This part holds one end of the pivot shaft in a motorcycle centre stand's bracket. The shaft's 13.9 mm shoulder bears on one face and an M10 nut, 16 mm across flats, on the other, so the shaft can't turn.

Positions from the shaft's axis: a cross plate, 6 mm thick, has its top 9 mm below and runs from 71 to 21 mm ahead. A rear bar has its underside 18 mm above and its front edge 7 mm behind. The ear joins both.

The shaft pulls rearward with 2.7 kN when parked, and 6.5 kN when loaded feet slip. When the stand folds, its leg tube comes up behind the ear, as near as 22 mm behind the axis and about level with it. Wet, salty surroundings. Quantity: 2,000 a year.

A flat plate in line with the pull carries it from the shaft to the cross plate without bending sideways. It is 6 mm S235, laser cut and welded in, then powder coated with the hole masked, and with it an 18 mm circle on both faces: coating under the shoulder or the nut would creep and slacken the clamp.

The lower edge lies on the cross plate for 44 mm and then steps down behind it, which locates the ear and leaves steel under the hole. A notch at the top takes the rear bar's underside and front edge.

The hole is 10.5 mm, fine clearance for M10. If the clamp slipped, the stud would bear with 6,500 / (10 × 6) = 108 MPa.

The rear edge slants from 26 mm behind the axis at the bar to 7 mm at the bottom, with a 12 mm corner radius. A square edge at 26 mm would hit the folded tube. The front tapers to an 8 mm nose.

CAD program (CadQuery, mm):

```python
"""Clamped ear."""

import cadquery as cq

PLATE = 6
SIDE_HEIGHT = 38
SIDE_REAR, SIDE_TOP = 26, 23  # from the shaft's axis, with x rearward and y up
SIDE_BOTTOM = SIDE_TOP - SIDE_HEIGHT
CROSS_X, CROSS_WIDTH = -71, 50
BAR_X = 7
BAR_Z = 18
EAR_FRONT = -65
EAR_NOSE = 8
EAR_HEEL = 7
EAR_CORNER = 12
STUD_HOLE = 10.5
hole = STUD_HOLE

# Hooks behind the cross plate and carries the rear bar in its notch
floor, step = SIDE_BOTTOM + PLATE, CROSS_X + CROSS_WIDTH
outline = [(EAR_FRONT, floor), (step, floor), (step, SIDE_BOTTOM), (EAR_HEEL, SIDE_BOTTOM), (SIDE_REAR, BAR_Z), (BAR_X, BAR_Z),
           (BAR_X, SIDE_TOP), (step, SIDE_TOP), (EAR_FRONT, floor + EAR_NOSE)]
plate = (
    cq.Workplane("XY")
    .polyline(outline)
    .close()
    .extrude(PLATE)
    .edges("|Z").edges("<Y").edges(">X")
    .fillet(EAR_CORNER)
    .faces(">Z")
    .workplane(origin=(0, 0, 0))
    .hole(hole)
)

result = plate
```
